- Front door of a wash-sink cabinet; gives daily access to the drain valve.
- Datum: vertical pivot axis, and the opening's lower edge. The cabinet's front plane is 11 mm ahead of the axis.
- Opening: post 35 mm left of the axis, fixed panel 490 mm right, 500 mm high.
- Bushes on the axis stand 2 mm into the opening, top and bottom, for 6 mm pins. The top also needs a 1 mm shim and 1 mm of end play.
- The lower pin has a body 20 mm in diameter and 38 mm high that stands inside the door. Its M6 thread faces forward, 27 mm above the datum. The upper pin has a head 12 mm in diameter and 2 mm high, which is welded under the door's top return.
- A push latch acts on a 22 x 40 mm steel plate behind the door, 462 mm right and 360 mm up. It needs 3 mm of inward push and then throws the plate 40 mm forward of its shut position.
- Swing at least 90°. Flush front, no handle.
- Splashed and wiped; 1,000 yearly.

The latch does the opening, so the door can be a plain flush pan. I make it from 1 mm stainless 304, laser cut and folded, with 20 mm returns on all four edges for stiffness. It weighs about 2.3 kg.

It is 519 mm wide and 494 mm high. That leaves 2 mm at the fixed panel and at the bottom, and 4 mm at the top for bush, shim and end play. At the post the gap is also 4 mm, because the hinge edge swings back past it. That edge's rounded corner sweeps a radius of 32.4 mm about the axis and clears the post by 2.6 mm.

The top and bottom returns carry 6.2 mm holes on the axis. The lower pin's body fits against the back of the face, and one M6 screw through a 6.6 mm hole holds it. Taking out that screw frees the door. The right-hand return gives fingers an edge to pull once the latch has thrown the door out.

The model, in OpenSCAD:

```openscad
// Door. Origin on the pivot axis, at its lower edge.

$fn = 96;
eps = 0.01;

SKIN_T = 1;
WIDTH = 1200;
DEPTH = 730;
RIM_Z = 790;
APRON = 50;
OVERHANG = 5;
POST = 50;
RAIL = 50;
CABINET_Z = 190;
CABINET_X = WIDTH / 2 - OVERHANG;
CABINET_Y = DEPTH / 2 - OVERHANG;
BASE_Z = CABINET_Z + RAIL;
TOP_Z = RIM_Z - APRON;
OPENING_X = CABINET_X - POST;
FLANGE = 20;
SPLIT_X = -21;
GAP = 2;
SCREW_X = 510;
SCREW_ZS = [267, 439];
PIVOT_D = 6;
PIVOT_BODY_D = 20;
PIVOT = [-SCREW_X, -CABINET_Y + SKIN_T + PIVOT_BODY_D / 2];
HEEL_GAP = 4;
HEAD_GAP = 4;
DOOR_Z = BASE_Z + GAP;
DOOR_H = TOP_Z - BASE_Z - GAP - HEAD_GAP;
CLEARANCE_6 = 6.6;

left = -OPENING_X + HEEL_GAP - PIVOT[0];
right = SPLIT_X - GAP / 2 - PIVOT[0];
face = -CABINET_Y - PIVOT[1];
bend = 2 * SKIN_T;

// Rectangle with its two lower corners rounded
module rounded_base(width, height, r) {
    hull() {
        for (x = [r, width - r])
            translate([x, r]) circle(r);
        translate([0, height - 1]) square([width, 1]);
    }
}

// Bent sheet profile: a web with a flange at each end
module channel(width) {
    difference() {
        rounded_base(width, FLANGE, bend);
        translate([SKIN_T, SKIN_T])
            rounded_base(width - 2 * SKIN_T, FLANGE, bend - SKIN_T);
    }
}

// Skin with the side flanges
module sides() {
    translate([left, face, bend])
        linear_extrude(height = DOOR_H - 2 * bend)
            channel(right - left);
}

// Skin with the top and bottom flanges
module ends() {
    translate([right - bend, face, 0])
        rotate([0, -90, 0])
            linear_extrude(height = right - left - 2 * bend)
                channel(DOOR_H);
}

module pivot_holes() {
    translate([0, 0, -eps])
        cylinder(d = PIVOT_D + 0.2, h = DOOR_H + 2 * eps);
}

module screw_hole() {
    translate([0, face, SCREW_ZS[0] - DOOR_Z])
        rotate([90, 0, 0])
            cylinder(d = CLEARANCE_6, h = 6, center = true);
}

difference() {
    union() {
        sides();
        ends();
    }
    pivot_holes();
    screw_hole();
}
```
